- Upright rib inside a sheet-metal busbar box. It carries post insulators and stiffens the wall against short-circuit forces. One design serves front and rear walls: 1,200 a year.
- Datum: the wall's inner face and lower edge. The lower wall is 668 high; its bent edges take 5 at top and bottom.
- Insulator feet, 56 round, seat 77.5 from the wall at heights 230 and 500. Each is held by an M12 bolt from behind, 36.5 long over its head, with a 26.6 flange.
- At height 636, an M8 bolt from behind holds a tie bar to the opposite rib.
- Bolts and ratchet must get in with the rib in place.
- Load: a busbar's 1.5 kN at 51 kA is shared by two insulators, so 0.75 kN each, 135 beyond the seat, up, down or endwise.

A sideways pull on a busbar puts 750 N x 135 = 101 N m on an insulator's foot, which thin wall sheet can't take alone. A channel welded to the wall by its two edges closes into a box section.

- **Channel:** 80 wide, 77.5 deep, of 4 mm S235. Between the bends the web is flat for 64, enough for the 56 foot.
- **Length:** 658, which stays clear of the lower wall's bends and fits the taller wall too.
- **Windows:** closing the section hides the bolts, so both flanges have openings 60 x 40 beside them. An M12 bolt, 36.5 long, passes through the 40 lying across the rib. The top window sits 15 below its bolt; centred on it, it would break out of the rib's end.
- **Holes:** both insulator heights are in every rib, so one piece fits all four places.

Laser cutting makes holes and windows before two bends. The rib is coated with its wall.

CAD program (FreeCAD, mm):

```python
"""Box rib.

x runs up from the cell's floor; the wall's lower edge lies at x = 1700.
z = 0 is the insulators' seat; the wall's inner face lies at z = -77.5.
"""

import FreeCAD as App
import Part
from FreeCAD import Vector

HEIGHT = 2380
BODY_H = 1700
CLEAR = {3: 3.4, 4: 4.5, 5: 5.5, 6: 6.6, 8: 9, 10: 11, 12: 13.5, 16: 17.5}
SHEET_T, SIDE_T, PLATE_T = 2, 2.5, 4
BEAM_W = 80
BOX_TOP = (HEIGHT - SHEET_T, HEIGHT - 12)
BOX_RIB_H = 77.5
BOX_RIB_WINDOW = (60, 40, 42)
BOX_TIE_BOLT_Z = 2336
BUSBAR_Z = (2200, 1930, 2200)
X, Y, Z = Vector(1, 0, 0), Vector(0, 1, 0), Vector(0, 0, 1)


def edges_along(shape, axis):
    return [e for e in shape.Edges if abs(e.Curve.Direction.dot(axis)) > 0.99]


def channel(reach, web, flange, t):
    """A bent channel along x, its web on z = 0 and its flanges toward -z."""
    def bar(width, top, radius):
        box = Part.makeBox(reach[1] - reach[0], width, top + flange, Vector(reach[0], -width / 2, -flange))
        bends = [e for e in edges_along(box, X) if abs(e.CenterOfMass.z - top) < 0.01]
        return box.makeFillet(radius, bends)

    return bar(web, 0, 2 * t).cut(bar(web - 2 * t, -t, t))


def window(x):
    box = Part.makeBox(long, BEAM_W, wide, Vector(x - long / 2, -BEAM_W / 2, -middle - wide / 2))
    return box.makeFillet(10, edges_along(box, Y))


def hole(x, d):
    return Part.makeCylinder(d / 2, PLATE_T, Vector(x, 0, -PLATE_T), Z)


(long, wide, middle), heights = BOX_RIB_WINDOW, sorted(set(BUSBAR_Z))
part = channel((BODY_H + 2 * SIDE_T, BOX_TOP[1] - 2 * SIDE_T), BEAM_W, BOX_RIB_H, PLATE_T)
cuts = [window(x) for x in (*heights, BOX_TIE_BOLT_Z - long / 4)]
cuts += [hole(x, CLEAR[12]) for x in heights]
cuts.append(hole(BOX_TIE_BOLT_Z, CLEAR[8]))

result = part.cut(cuts).removeSplitter()
Part.show(result)
```
